A plastic water tank stands on a vehicle's deck and slides out to the rear for service. This part holds it from behind at work.

- The tank is 740 mm wide and 380 mm high, and weighs about 90 kg full. Allow 0.9 kN rearward in a hard stop.
- The part's front face stands 8 mm behind the tank. Three foam pads, 60 x 30 x 12 mm, are stuck to it with their middles 50 mm above the deck, at the centre and 100 mm either side.
- The deck is 6 mm steel and can be tapped M6. A frame tube lies right under it at the rear edge, so a screw may reach no more than 6 mm in.
- The rear hatch's inner face is 45 mm behind the part's front face.
- It must come off with one spanner through the open hatch.
- Splashed water; 100 a year.

To let the tank out, the rear stop has to unscrew, so it is an angle with a foot rather than a welded plate. It is laser cut from 5 mm S235, bent once and zinc plated.

The upright is 300 mm wide and 70 mm high, which backs all three pads. The foot runs 41 mm rearward and stays 4 mm clear of the hatch.

With 0.9 kN at 50 mm the bend sees 45 N m, and 300 x 5² / 6 = 1,250 mm3 makes that 36 MPa. Two M6 x 10 screws, 220 mm apart and 27 mm behind the front face, hold it. They reach 5 mm into the deck and end 1 mm above the tube. Tipping about the foot's edge loads each with about 1.6 kN.

The part in build123d (millimetres):

```python
"""Tank gate. X rearward from the face that the pads stick on, Y up from the deck."""

from itertools import pairwise
from build123d import *

CLEAR = {3: 3.4, 4: 4.5, 5: 5.5, 6: 6.6, 8: 9, 10: 11, 12: 13, 20: 21}  # ISO 273 clearance holes
TANK_STOP, GATE_T, GATE_FOOT, GATE_SCREWS = (300, 70, 6), 5, 41, (-110, 110)  # TANK_STOP: width, height, and a thickness that isn't used here


def outline(corners):
    """A polygon; a third number at a corner is its radius."""
    with BuildSketch() as sketch:
        Polygon(*[c[:2] for c in corners], align=None)
        for corner in corners:
            if len(corner) > 2:
                fillet(sketch.vertices().sort_by_distance(corner[:2])[0], corner[2])
    return sketch.sketch


def folded(points, t, r):
    """The section of a bent sheet. Its right-hand face runs through the points, and r is the radius inside each bend."""
    path = [Vector(*p[:2]) for p in points]
    lefts = [(b - a).normalized().rotate(Axis.Z, 90) for a, b in pairwise(path)]
    mitres = [lefts[0], *((a + b) / (1 + a.dot(b)) for a, b in pairwise(lefts)), lefts[-1]]
    turns_left = [a.cross(b).Z > 0 for a, b in pairwise(lefts)]
    right_radii = [(), *((r + t * left,) for left in turns_left), ()]
    left_radii = [(), *((r + t * (not left),) for left in turns_left), ()]
    right = [(p.X, p.Y, *radius) for p, radius in zip(path, right_radii)]
    left = [(p.X + m.X * t, p.Y + m.Y * t, *radius) for p, m, radius in zip(path, mitres, left_radii)]
    return outline(right + left[::-1])


DOWN = (Align.CENTER, Align.CENTER, Align.MAX)


def drill(d, depth, *places):
    """Holes down the Z axis of each place."""
    with Locations(*places):
        Cylinder(d / 2, depth, align=DOWN, mode=Mode.SUBTRACT)


def facing(point, way, x_dir=None):
    """A place whose Z axis points that way."""
    return Location(Plane(point, x_dir=x_dir, z_dir=way))


GATE_BOLT_OUT = GATE_FOOT - 14

with BuildPart() as gate:
    extrude(folded([(0, TANK_STOP[1]), (0, 0), (GATE_FOOT, 0)], GATE_T, GATE_T), TANK_STOP[0] / 2, both=True)
    drill(CLEAR[6], GATE_T, *(facing((GATE_BOLT_OUT, GATE_T, z), (0, 1, 0)) for z in GATE_SCREWS))

result = gate.part
```
